Under a small quadcopter, this part closes the joint below four arms and carries the camera cage ahead of them; 5,000 are needed a year. Measured from a point midway between the motors (x left, y aft), the arms lie on its top face, under a deck with like lobes, and are held by M3 screws at (±10, -38), (±10, -18), (±4.5, -45.5), (±4.5, -10.5), (±12.5, -52.5) and (±12.5, -3), and guided by 3 mm steel pins that it must hold at (±3.5, -38) and (±3.9, -20.2). The cage takes M3 screws at (±14.5, -99.5), and its chin begins at y -104.1; a 12.5 mm capacitor lies along the centre from y -84 to -59, and a cooler fills the space aft of y 5. Each arm brings up to 1.5 N m of bending from its rotor, and the underside meets gravel in crashes.

The part is flat and must be stiff and light, so it is drilled and routed from 3 mm laminate sheet, which needs no tool of its own.

The outline follows the loads. Two lobes on each side run out under the arms, and bear an arm that is knocked downward well outboard of the screws. A rotor's lift bends its arm the other way: the deck above takes it outboard, and this plate carries the arm's root, which is pressed down near the centre. Ahead of them the plate narrows to 26 mm, then widens to 38 mm for the cage's feet. It ends at y -104, just behind the chin, and no further aft than y 3.4, clear of the cooler.

Four windows lighten the forward part. They leave a 4 mm rib in the middle, on which the capacitor rests, and rails of 5 mm at the narrow part's edges.

The arm screws get close holes of 3.1 mm, because they place the arms; the cage screws get 3.2 mm. The pin holes are 2.97 mm, a press fit for the 3 mm pins, which then stay put when an arm is drawn out.

The cage's screws set the width of the front. At 34 mm their holes would leave only 0.9 mm of laminate to the plate's sides, and the 5.7 mm screw heads would overhang the edge by 0.35 mm, so a knock from the side could tear the screws out. At 38 mm (x ±19 from y -104 to -85) the holes leave 2.9 mm, as much as ahead of them, and the heads lie 1.65 mm inside the edge.

The model, in build123d:

```python
"""Bottom plate."""

import math
from build123d import *

PLATE_T = 3
M3_CLEAR = 3.2
M3_CLOSE = 3.1
FRONT_POST = (12.5, -52.5)
MIDDLE_POST = (12.5, -3)
STACK_Y, STACK_PITCH = -28, 20  # 20 x 20 flight stack pattern
FRONT_STACK, REAR_STACK = (STACK_PITCH / 2, STACK_Y - STACK_PITCH / 2), (STACK_PITCH / 2, STACK_Y + STACK_PITCH / 2)
FRONT_ROOT_SCREW, REAR_ROOT_SCREW = (4.5, -45.5), (4.5, -10.5)
CAGE_FOOT_SCREW = (14.5, -99.5)
PLATE_CORNER = 1.2
WINDOW_CORNER = 1
FRONT_SLOT, REAR_SLOT = 0, 20  # the way in which each left arm slides out, in degrees from +x toward +y; its pin stands on the other side of the screw
DOWEL_D = 3
DOWEL_AT = 6.5
DOWEL_PRESS = 0.03
FRONT_LOBE = [(14.5, -57.5), (18, -53.6), (26.5, -54.2), (29.1, -44.6), (18, -39.5), (15.5, -35)]
REAR_LOBE = [(15.5, -24.5), (31, -2.8), (23.3, 3.4), (17.5, -2)]
BOTTOM_OUTLINE = [(19, -104), (19, -85), (13, -80), (13, -60), *FRONT_LOBE, *REAR_LOBE, (15, 1.2)]  # the front leaves 2.9 beside the cage's holes
BOTTOM_WINDOWS = [[(2, -98), (8, -98), (8, -86), (2, -82)], [(2, -77), (8, -81), (8, -64), (2, -60)]]


def both(*points):
    """Each place on the left side, and its twin on the right."""
    return [(side * x, *rest) for x, *rest in points for side in (1, -1)]


def whole(half):
    """A symmetric outline from its left half."""
    return [*half, *((-x, y) for x, y in reversed(half))]


def twins(outlines):
    return [[(side * x, y) for x, y in points] for points in outlines for side in (1, -1)]


def anticlockwise(points):
    return points if sum(a[0] * b[1] - b[0] * a[1] for a, b in zip(points, points[1:] + points[:1])) > 0 else points[::-1]


def shape(points, corner=0, on=Plane.XY):
    """A polygon on a plane, with its corners rounded."""
    with BuildSketch(on) as sketch:
        Polygon(*anticlockwise(points), align=None)
        if corner:
            fillet(sketch.vertices(), corner)
    return sketch.sketch


def polar(radius, angle):
    return radius * math.cos(math.radians(angle)), radius * math.sin(math.radians(angle))


STACK_NUTS, ROOT_NUTS = both(FRONT_STACK, REAR_STACK), both(FRONT_ROOT_SCREW, REAR_ROOT_SCREW)
DOWELS = both(*(tuple(a - b for a, b in zip(screw, polar(DOWEL_AT, slot))) for screw, slot in ((FRONT_STACK, FRONT_SLOT), (REAR_STACK, REAR_SLOT))))
BOTTOM_HOLES = {M3_CLOSE: STACK_NUTS + ROOT_NUTS + both(FRONT_POST, MIDDLE_POST), M3_CLEAR: both(CAGE_FOOT_SCREW), DOWEL_D - DOWEL_PRESS: DOWELS}
outline = whole(BOTTOM_OUTLINE)
thickness = PLATE_T
windows = twins(BOTTOM_WINDOWS)
holes = BOTTOM_HOLES

with BuildPart() as sheet:
    with BuildSketch():
        add(shape(outline, PLATE_CORNER))
        add([shape(window, WINDOW_CORNER) for window in windows], mode=Mode.SUBTRACT)
        for diameter, places in holes.items():
            with Locations(*places):
                Circle(diameter / 2, mode=Mode.SUBTRACT)
    extrude(amount=thickness)

result = sheet.part
```
